A robot's stand has four square posts. On two of its sides, this part ties a pair of posts together at the top.

- Gap between the posts: 220 mm.
- Posts: each has a T-slot facing the gap, its centre line 20 mm inside the stand's outer face. The mouth is 8.2 mm wide, the lip 4.5 mm thick. Key holes of Ø8 mm reach the slot 20 and 60 mm below the post's top.
- Top: level with the posts, under a flat plate.
- Outer face: level with the posts. On one of the two sides a light ledge hangs there on three M6 screws, 60 mm below the top, at 30, 110 and 190 mm from one end.
- Load: when the arm swings, the frame racks and bends each end joint by up to 100 N m.
- Indoors, wet-cleaned. 3,000 a year.

A single screw at each end would act as a hinge when the frame racks. The rail is therefore 80 mm deep, with two M8 threads in each end, 40 mm apart and in line with the posts' key holes. At 100 N m each screw sees about 100 / 0.04 = 2.5 kN. An M8x20 screw, less the 4.5 mm lip, has 15.5 mm of thread in the rail; the threads are 28 mm deep.

Standard 80 x 40 mm slotted profile in 6063 gives all this without tooling. Its core bores are already the tapping size for M8, so the work is a saw cut at 220 mm and four tapped holes. The 40 mm width puts the bores on the posts' slot lines with the outer faces level. The lower slot in the outer face lies 60 mm below the top, where the ledge's screws need nuts, and these can slide to any place along it.

CAD program (CadQuery, mm):

```python
"""Deep rail. Its x stands upright."""

import cadquery as cq

TAP_DRILL = {3: 2.5, 4: 3.3, 5: 4.2, 6: 5, 8: 6.8, 12: 10.2}
PEDESTAL_W = 380
POST_W, RAIL_W, DEEP_RAIL_H = 80, 40, 80
SLOT_W, SLOT_LIP, SLOT_ROOM, SLOT_DEPTH = 8.2, 4.5, 20, 12.2
RAIL_L = PEDESTAL_W - 2 * POST_W

height = DEEP_RAIL_H
h, e = height / 2, RAIL_W / 2
cores = [(-RAIL_W / 2, 0), (RAIL_W / 2, 0)]

rail = cq.Workplane("XY").rect(height, RAIL_W).extrude(RAIL_L).edges("|Z").chamfer(1.5)

flank = [(0, SLOT_W / 2), (SLOT_LIP, SLOT_W / 2), (SLOT_LIP, SLOT_ROOM / 2), (7, SLOT_ROOM / 2), (SLOT_DEPTH, 4.8)]
slot = (
    cq.Workplane("XY")
    .polyline([(-depth, -half) for depth, half in flank] + [(-depth, half) for depth, half in flank[::-1]])
    .close()
    .extrude(RAIL_L)
)
for x, y, angle in [
    (h, 0, 0),
    (RAIL_W / 2, e, 90),
    (-RAIL_W / 2, e, 90),
    (-h, 0, 180),
    (-RAIL_W / 2, -e, 270),
    (RAIL_W / 2, -e, 270),
]:
    rail = rail.cut(slot.rotate((0, 0, 0), (0, 0, 1), angle).translate((x, y, 0)))

# the middle chamber reaches out between two slots
middle = [(12.5, e - 14), (7, e - 8.5), (7, e - 3), (-7, e - 3), (-7, e - 8.5), (-12.5, e - 14)]
middle += [(-x, -y) for x, y in middle]

chambers = (
    cq.Workplane("XY")
    .rarray(height - 10, RAIL_W - 10, 2, 2)
    .rect(5, 5)
    .extrude(RAIL_L)
)
rail = rail.cut(chambers).cut(cq.Workplane("XY").polyline(middle).close().extrude(RAIL_L))

# core bores, tapped M8 from both ends
rail = rail.cut(cq.Workplane("XY").pushPoints(cores).circle(TAP_DRILL[8] / 2).extrude(RAIL_L))
threads = cq.Workplane("XY").pushPoints(cores).circle(8 / 2).extrude(28)
rail = rail.cut(threads).cut(threads.translate((0, 0, RAIL_L - 28)))

result = rail
```
